When a linear motor axis runs away, this piece stops the carriage: 16.7 kg at up to 2 m/s, or 33 J, while the motor may still push with up to 300 N. It stands in a pocket in the end plate, whose foot is 20.2 mm across and 3 mm deep and opens to 27 mm beyond. Measured from the pocket's floor, the carriage's end comes to 43 mm in normal running and must not touch. At 21.5 mm metal meets metal. From 20 mm on, the gap round the piece narrows, from 28 mm to 26 mm at 25 mm, and to 22 mm between the guide rails, which begin at 27 mm. The end plate's screws allow about 10 kN. The air is dry, with traces of grease. We need 1,000 a year.

Between 43 mm and 21.5 mm the piece must stay clear in normal running, then take up 33 J and what the motor adds, about 300 N × 0.012 m = 3.6 J: 37 J in all. Polyurethane of 95 Shore A is stiff enough to do that in a plain rod, and cord sawn to length needs no mould.

At 20 mm diameter the rod fits the foot of the pocket, where it is glued. At 36 mm long it leaves 7 mm of free run after normal travel and 14 mm of crush before metal meets. I estimate 11 mm and 7.4 kN from 2 m/s for the 33 J alone, and 11.5 mm and 7.9 kN with the motor's share, a stress of 7,900/314 = 25 MPa; this is to be tested. Crushed to 24.5 mm at constant volume, the 33 mm of rod beyond the foot swell to about 20 × √(33/21.5) = 24.8 mm, inside the 27 mm opening and the 26 mm that is left at the tip. On the way, between 30 mm and 27 mm, the tip can swell past the 22 mm between the rails, by up to 0.7 mm a side, and rub on their ends. The rod still works then, but can be nicked, so look at it after each crash.

CAD program (CadQuery, mm):

```python
"""Bumper."""

import cadquery as cq

BUMPER_D = 20
BUMPER_IN = 12
BUMPER_OUT = 24

result = cq.Workplane("XY").circle(BUMPER_D / 2).extrude(BUMPER_IN + BUMPER_OUT)
```
